Needed: 5,000 wheels a year for the first reduction of a small servo, where speed is high and load is low. The motor's pinion has 9 teeth of module 0.3 at 20°, shifted by +0.5, and lies 8.4 mm from the wheel's axis; at stall the wheel carries 0.11 N m, and it runs at about 4,000 rpm in grease. It rests on a bronze bush at height 0, 0.2 above a fixed deck, and another wheel turns over it from 1.1. A coaxial pinion takes the torque away through twelve stub teeth, module 0.3 and 20°, shifted by +0.5 and thinned by 0.015, cut to a 3.6 pitch circle and 0.9 long.

At 8.4 mm between axes the wheel gets 2 × 8.4 / 0.3 − 9 = 47 teeth. They are shifted inward by half a module to match the pinion, which makes the wheel 14.4 across.

Stall puts only 110 / 7.05 = 16 N on the teeth. A plain disc 0.9 thick is enough, and it keeps 0.2 mm from the wheel above. For the same reason 42CrMo4 is used as sold, at about 30 HRC, which spares so thin a disc a quench that could warp it.

The disc is parted from bar, broached and hobbed. Its hole has the form of the pinion's stub, tight on the flanks and clear of the roots, so the teeth carry the torque. The side where the pinion enters is countersunk to 3.7, which guides the stub into the press fit.

CAD program (CadQuery, mm):

```python
"""First wheel, drawn upside down: z = 0 is its upper face, where the pinion enters, and z = 0.9 rests on the bush."""

from math import acos, cos, degrees, hypot, pi, radians, sin, tan
import cadquery as cq

SHIFT, PINION_ADDENDUM = 0.5, 0.8


class Gear:
    def __init__(self, module, teeth, shift, addendum, angle, thinning):
        self.module = module
        self.teeth = teeth
        self.shift = shift
        self.addendum = addendum
        self.angle = angle
        self.thinning = thinning

    @property
    def pitch_d(self):
        return self.module * self.teeth

    @property
    def tip_d(self):
        return self.pitch_d + 2 * self.module * (self.addendum + self.shift)

    @property
    def root_d(self):
        return self.pitch_d - 2 * self.module * (1.25 - self.shift)


def stage(module, small, large, angle, thinning=0.015):
    return Gear(module, small, SHIFT, PINION_ADDENDUM, angle, thinning), Gear(module, large, -SHIFT, 1, angle, thinning)


_, WHEEL_1 = stage(0.3, 9, 47, angle=20, thinning=0.025)  # more backlash: the case's seats for the motor and for the wheel's pin are cut from opposite sides
PINION_1, _ = stage(0.3, 12, 48, angle=20)
WHEEL_1_W = 0.9
PRESS = 0.02
STUB_RELIEF = 0.08
SOCKET_MOUTH = 0.1


def polar(r, angle):
    return r * cos(radians(angle)), r * sin(radians(angle))


def gear_outline(gear, tip_d=None, root_d=None):
    """Involute teeth, one of them centred on +x."""
    angle, pitch_r = radians(gear.angle), gear.pitch_d / 2
    base_r, tip_r, root_r = pitch_r * cos(angle), (tip_d or gear.tip_d) / 2, (root_d or gear.root_d) / 2
    thickness = gear.module * (pi / 2 + 2 * gear.shift * tan(angle)) - gear.thinning
    roll = max(pitch_r * sin(angle) - gear.module * (1 - gear.shift) / sin(angle), 0)
    form_r = max(hypot(base_r, roll), root_r)

    def half_tooth(r):
        slant = acos(min(base_r / r, 1))
        return degrees(thickness / gear.pitch_d + tan(angle) - angle - tan(slant) + slant)

    step = 360 / gear.teeth
    flank = [(r, half_tooth(r)) for r in (form_r + (tip_r - form_r) * f for f in (0, 0.15, 0.4, 0.7, 1))]
    foot = flank[0][1] + degrees((form_r - root_r) * tan(angle) / root_r)
    plan = cq.Workplane("XY").moveTo(*polar(root_r, -foot))
    for middle in (k * step for k in range(gear.teeth)):
        rise = [polar(r, middle - half) for r, half in flank]
        fall = [polar(r, middle + half) for r, half in reversed(flank)]
        if form_r > root_r:
            plan = plan.lineTo(*rise[0])
        plan = (
            plan.spline(rise[1:], includeCurrent=True)
            .threePointArc(polar(tip_r, middle), fall[0])
            .spline(fall[1:], includeCurrent=True)
        )
        if form_r > root_r:
            plan = plan.lineTo(*polar(root_r, middle + foot))
        plan = plan.threePointArc(polar(root_r, middle + step / 2), polar(root_r, middle + step - foot))
    return plan.close()


def socket_outline(pinion):
    """The broached hole in a wheel: tight on the flanks of its pinion's stub teeth, clear of their roots."""
    socket = Gear(pinion.module, pinion.teeth, pinion.shift, pinion.addendum, pinion.angle, pinion.thinning + PRESS)
    return gear_outline(socket, pinion.pitch_d - PRESS, pinion.root_d + 2 * STUB_RELIEF)


gear = WHEEL_1
width = WHEEL_1_W
pinion = PINION_1

mouth_r = (pinion.pitch_d + SOCKET_MOUTH) / 2
result = (
    gear_outline(gear)
    .extrude(width)
    .cut(socket_outline(pinion).extrude(width))
    .cut(cq.Workplane(obj=cq.Solid.makeCone(mouth_r, 0, mouth_r)))
)
```
